Close the rear of a motor housing at the end of a printer's moving beam. From the motor shaft's axis (x right, y back, z up), the front half ends at y = −14 with an outline 48.6 × 55.2 mm, corners 5 mm. The beam's end lies just left of the housing, and a belt 6 mm wide and 13.5 mm high enters from it to a pulley that reaches y = 4.5. The motor's bracket offers M2.5 threads from below at x = ±10, y = −10.5. Inside goes a 42 × 33 mm circuit board with holes at (±17, −7), its rear face at y = 14.6. Two cables arrive: a loom from behind, in a bushing for a 12.7 mm hole with 11.4 mm flats, and one from above at (6, −8.5), whose moulded relief has a 6 mm neck. Both get tugged, the air is warm from the motor, and 200,000 covers are wanted yearly.

This is a plain lid, 35 mm deep, continuing the front half's outline in ABS with 1.6 mm walls and 0.6° of draft. The depth follows from the board: two posts, 4.6 mm thick, hold it 4.8 mm off the rear wall.

The cables decide the openings. The upper cable's relief can't be threaded through a hole once it is moulded on, so its seat is a notch 6.1 mm wide, open to the front rim; the relief slides in and the other half shuts it. The loom's bushing snaps into the rear wall, and the hole's flats stop it from turning.

On the left a notch 16 mm high lets the belt through. The notches' sides lean 3°, so the mould's two halves can shut against each other there without slides. Two of the three screws that fix it go in from below, where they are out of sight; their holes do need a slide.

The third screw goes in from above, at x = −10, y = −10.5, and holds the cover's top against a tug on the loom. The loom pulls 43 mm above the floor, and the lower screws sit only 3.5 mm behind the rim on which the cover would tip, so with them alone 30 N on the loom puts 30 × 43 / 3.5 = 370 N on the two, bends the 1.6 mm floor round them and opens the seam above. The third screw holds 52 mm above the floor, and takes only 30 × 43 / 52 = 25 N, across its shank. Its 2.8 mm hole takes a second slide. Its thread is asked of the bracket's designer: a lug on the bracket's upper edge, 6 mm wide and 4.5 mm thick, with its top at z = 25.9 and its end at y = −7, tapped M2.5 from above.

The part in OpenSCAD (millimetres):

```openscad
// Box cover.

$fn = 96;
eps = 0.01;

DRAFT = 0.6;  // moulded walls
RIB_DRAFT = 1;
SHUT_OFF_DRAFT = 3;  // edges of notches and windows, where the mould's halves slide shut
WALL = 1.6;  // covers
INSIDE_R = WALL / 2;  // corners inside the mouldings
PILOT = 1.75;  // for 2.2 mm tapping screws
BEAM_HALF = 14;
BOX_HALF = 24.3;
BOX_HEIGHT = 27.6;
BOX_BACK = 21;
BOX_R = 5;
BOX_SCREW_X = [-10, 10];
BOX_SCREW_Y = [-20.5, -10.5];
BOX_RELIEF = [6, -8.5];  // x, y on top
BOX_LOOM = [-13, 17];  // x, z at the back
RELIEF_NECK = 6.1;  // width of the notch for a strain relief
LOOM_HOLE = 12.7;
LOOM_FLATS = 11.4;
JUNCTION_Y = 14.6;
JUNCTION_SCREWS = [[-17, -7], [17, -7]];  // x, z

// A drafted, round-cornered block from the rim to the back, its back edge rounded.
// "below" lengthens it past the rim.
module box_block(wall, back, edge_r, below = 0) {
    h = back + BEAM_HALF;
    r = BOX_R - wall;
    arc_x = r - (h - edge_r) * tan(DRAFT) - edge_r / cos(DRAFT);
    steps = 24;
    profile = concat(
        [[0, -below], [r + below * tan(DRAFT), -below]],
        [for (i = [0:steps])
            let (a = DRAFT + (90 - DRAFT) * i / steps)
            [arc_x + edge_r * cos(a), h - edge_r + edge_r * sin(a)]],
        [[0, h]]
    );
    translate([0, -BEAM_HALF, 0])
        rotate([-90, 0, 0])
            hull()
                for (x = [-1, 1], z = [-1, 1])
                    translate([x * (BOX_HALF - BOX_R), z * (BOX_HEIGHT - BOX_R), 0])
                        rotate_extrude()
                            polygon(profile);
}

// A drafted notch in a cover's rim, as (across, along).
module notch(a0, a1, mouth, end) {
    lean = abs(end - mouth) * tan(SHUT_OFF_DRAFT);
    polygon([[a0 - lean, mouth], [a1 + lean, mouth], [a1, end], [a0, end]]);
}

// A round-ended notch for the neck of a strain relief.
module relief_notch(x, y, mouth) {
    notch(x - RELIEF_NECK / 2, x + RELIEF_NECK / 2, mouth, y);
    translate([x, y])
        circle(d = RELIEF_NECK);
}

// A round peg that narrows upwards, d wide at z = 0 and sunk by eps.
module peg(d, h, draft) {
    translate([0, 0, -eps])
        cylinder(h = h + eps, r1 = d / 2 + eps * tan(draft), r2 = d / 2 - h * tan(draft));
}

module cover_shell() {
    difference() {
        box_block(0, BOX_BACK, 2);
        box_block(WALL, BOX_BACK - WALL, INSIDE_R, eps);

        // notch in the side
        translate([-BOX_HALF - eps, 0, 0])
            rotate([0, 90, 0])
                linear_extrude(2.2 + eps)
                    notch(-8, 8, -BEAM_HALF - eps, 5);

        // strain relief
        translate([0, 0, BOX_HEIGHT - 2.2])
            linear_extrude(2.2 + eps)
                relief_notch(BOX_RELIEF.x, BOX_RELIEF.y, -BEAM_HALF - eps);

        for (x = BOX_SCREW_X)
            translate([x, BOX_SCREW_Y[1], -BOX_HEIGHT - eps])
                cylinder(h = 2 + eps, d = 2.8);

        // a third screw holds the top against a tug on the loom
        translate([BOX_SCREW_X[0], BOX_SCREW_Y[1], BOX_HEIGHT - 2])
            cylinder(h = 2 + eps, d = 2.8);

        // loom
        translate([BOX_LOOM[0], BOX_BACK + eps, BOX_LOOM[1]])
            rotate([90, 0, 0])
                linear_extrude(WALL + 2 * eps)
                    intersection() {
                        circle(d = LOOM_HOLE);
                        square([2 * LOOM_HOLE, LOOM_FLATS], center = true);
                    }
    }
}

difference() {
    union() {
        cover_shell();
        for (p = JUNCTION_SCREWS)
            translate([p[0], BOX_BACK - WALL, p[1]])
                rotate([90, 0, 0])
                    peg(4.6, BOX_BACK - WALL - JUNCTION_Y, RIB_DRAFT);
    }
    for (p = JUNCTION_SCREWS)
        translate([p[0], JUNCTION_Y, p[1]])
            rotate([-90, 0, 0])
                peg(PILOT, BOX_BACK - 1 - JUNCTION_Y, DRAFT);
}
```
